Small plastic gears in a prosthetic hand have to be fixed to 3 mm steel shafts. One hub is wanted for all four places.

- Shaft: 3 mm, with a flat 0.4 mm deep that runs past the gear.
- Gear: acetal, 4 mm wide, 7 mm bore, solid out to 7.3 mm radius.
- Torque: 0.29 N m in use, 0.45 N m at peak, both ways.
- In two of the places, a disc magnet of 2 x 1 mm must sit on the gear's inner face, 5.7 mm from the axis, 30° from the shaft's flat.
- Between that face and the screw heads on the motor plate there are 3.9 mm.
- The gear must come off the shaft with a hex key.
- 12 a year.

A set screw needs a metal thread; in acetal it would creep loose. So the gear gets an aluminium hub, turned from 7075-T6.

A knurled spigot, 7.08 mm across and as long as the gear is wide, is pressed into the 7 mm bore. At peak torque the knurl carries 0.45 / 0.0035 = 129 N round its edge.

A flange of 14.5 x 0.5 mm stops the gear. It has a 2.05 mm hole at 5.7 mm radius, which places the magnet on the gear's face without any marking out. Where no magnet is needed, the hole stays empty, and one part serves all four shafts.

Flange and boss together are 3.5 mm long, 0.4 mm less than the room. The boss is 9 mm across, so the M2 set screw has 3 mm of thread down to the shaft's flat.

The model, in CadQuery:

```python
"""Motor hub."""

from math import cos, radians, sin
import cadquery as cq

LEAD_IN = 0.3
LIMIT_MAGNET = (2, 1)
GEAR_W = 4
GEAR_BORE = 7
HUB_D = 9
HUB_L = 3.5
HUB_SCREW_D = 2
HUB_SCREW_EDGE = 1.5
HUB_FLANGE = (14.5, 0.5)
GEAR_MAGNET_R = 5.7
GEAR_MAGNET_ANGLE = -30
MOTOR_SHAFT_D = 3


def polar(r, angle):
    return r * cos(radians(angle)), r * sin(radians(angle))


bore = MOTOR_SHAFT_D
length = HUB_L

gear_r = (GEAR_BORE + 0.08) / 2
flange_r = HUB_FLANGE[0] / 2
flange_top = GEAR_W + HUB_FLANGE[1]
top = GEAR_W + length

# Half section, (radius, z)
profile = [
    (bore / 2, 0),
    (gear_r - LEAD_IN, 0),
    (gear_r, LEAD_IN),
    (gear_r, GEAR_W),
    (flange_r, GEAR_W),
    (flange_r, flange_top),
    (HUB_D / 2, flange_top),
    (HUB_D / 2, top - 0.2),
    (HUB_D / 2 - 0.2, top),
    (bore / 2 + LEAD_IN, top),
    (bore / 2, top - LEAD_IN),
]
hub = cq.Workplane("XZ").polyline(profile).close().revolve(360, (0, 0), (0, 1))

# Set screw hole, from the bore out through the +X side
set_screw = (
    cq.Workplane("YZ", origin=(0, 0, top - HUB_SCREW_EDGE))
    .circle(HUB_SCREW_D / 2)
    .extrude(HUB_D / 2)
)

# Magnet hole through the flange
magnet = (
    cq.Workplane("XY", origin=(0, 0, GEAR_W))
    .center(*polar(GEAR_MAGNET_R, GEAR_MAGNET_ANGLE))
    .circle((LIMIT_MAGNET[0] + 0.05) / 2)
    .extrude(HUB_FLANGE[1])
)

result = hub.cut(set_screw).cut(magnet)
```
